The lift gearbox of a gantry robot is bolted to a welded tower and must sit square to the rack that its pinion drives. The part is the seat between gearbox and tower.

- Datum: the gearbox's axis, which is horizontal.
- Gearbox: flange 260 x 190 mm, pilot 160 mm in diameter and 20 mm long, four M16 screws at ±112 mm across and ±70 mm up. They reach 25 mm past the flange, whose holes for them are slots, 23.5 mm across and 17.5 mm up, so that it can shift.
- Tower: an upright 25 mm steel plate with a 156 mm hole, not flat after welding.
- The gearbox must shift 3 mm either way, horizontally, to set the tooth mesh. It may not move up or down.
- The pinion loads the pilot vertically: 16 kN in use, 35 kN in an emergency stop.
- 12 a year.

A welded wall is no seat for a gearbox, so a block of S355 is welded on and machined in place. It starts as a plasma-cut plate of 260 x 190 x 30 mm, the size of the flange. Once the tower is welded, 2 mm are milled off to give a true face, and 28 mm remain.

That thickness keeps the 20 mm pilot clear of the tower plate, whose hole is smaller than the pilot, and takes the screws' 25 mm of thread.

The pilot sits in a slot instead of a bore. It is 160.02 mm high, so the pinion's load goes straight into the pad, and 166.02 mm long, which gives the 3 mm of shift each way. Above and below the slot 15 mm of steel remain, backed by the tower plate.

Face, slot and the four M16 threads are cut in one set-up, so they are square to each other.

CAD program (FreeCAD, mm):

```python
"""Drive pad, lying on its welded side: z is the gearbox's axis, y is the tower's vertical."""

import FreeCAD as App
import Part
from FreeCAD import Vector


def grid(xs, ys):
    return [(x, y) for x in xs for y in ys]


def both(value):
    return (-value, value)


FIT = 0.02
RACK = 50
SHAFT_D = 40
LIFT_SHAFT_D = 55
PINION_HUB, LIFT_HUB = (60, 40), (75, 33)  # diameter, length
PINION_L, LIFT_PINION_L = RACK + PINION_HUB[1], RACK + LIFT_HUB[1]
GEARBOXES = {
    "X": ((150, 200), (55, 85), 12, 140, 410, 110, 5, 8, SHAFT_D, 90),
    "Y": ((150, 200), (55, 85), 12, 140, 210, 145, 20, 165, SHAFT_D, PINION_L - 1),
    "Z": ((260, 190), (112, 70), 16, 180, 240, 160, 20, 27.5, LIFT_SHAFT_D, LIFT_PINION_L - 1),
    "C": ((110, 160), (40, 66), 8, 110, 160, 90, 15, 38, 28, 43),
}
MESH_SHIFT = 3
SEAT_CUT = 2  # what is milled off for the gearbox's seat
DRIVE_PAD_T = 30 - SEAT_CUT


def slot(length, width):
    r = width / 2
    x = length / 2 - r
    edges = [
        Part.LineSegment(Vector(-x, -r, 0), Vector(x, -r, 0)).toShape(),
        Part.Arc(Vector(x, -r, 0), Vector(x + r, 0, 0), Vector(x, r, 0)).toShape(),
        Part.LineSegment(Vector(x, r, 0), Vector(-x, r, 0)).toShape(),
        Part.Arc(Vector(-x, r, 0), Vector(-x - r, 0, 0), Vector(-x, -r, 0)).toShape(),
    ]
    return Part.Face(Part.Wire(edges))


def gearbox_screws(axis):
    return grid(both(GEARBOXES[axis][1][0]), both(GEARBOXES[axis][1][1]))


def pilot_slot():
    """Bears the gearbox's pilot up and down, and lets it slide toward the rack."""
    width = GEARBOXES["Z"][5] + FIT
    return slot(width + 2 * MESH_SHIFT, width)


w, h = GEARBOXES["Z"][0]
pad = Part.makeBox(w, h, DRIVE_PAD_T, Vector(-w / 2, -h / 2, 0))
pad = pad.cut(pilot_slot().extrude(Vector(0, 0, DRIVE_PAD_T)))
for x, y in gearbox_screws("Z"):
    pad = pad.cut(Part.makeCylinder(16 / 2, DRIVE_PAD_T + 2, Vector(x, y, -1)))

result = pad
Part.show(result)
```
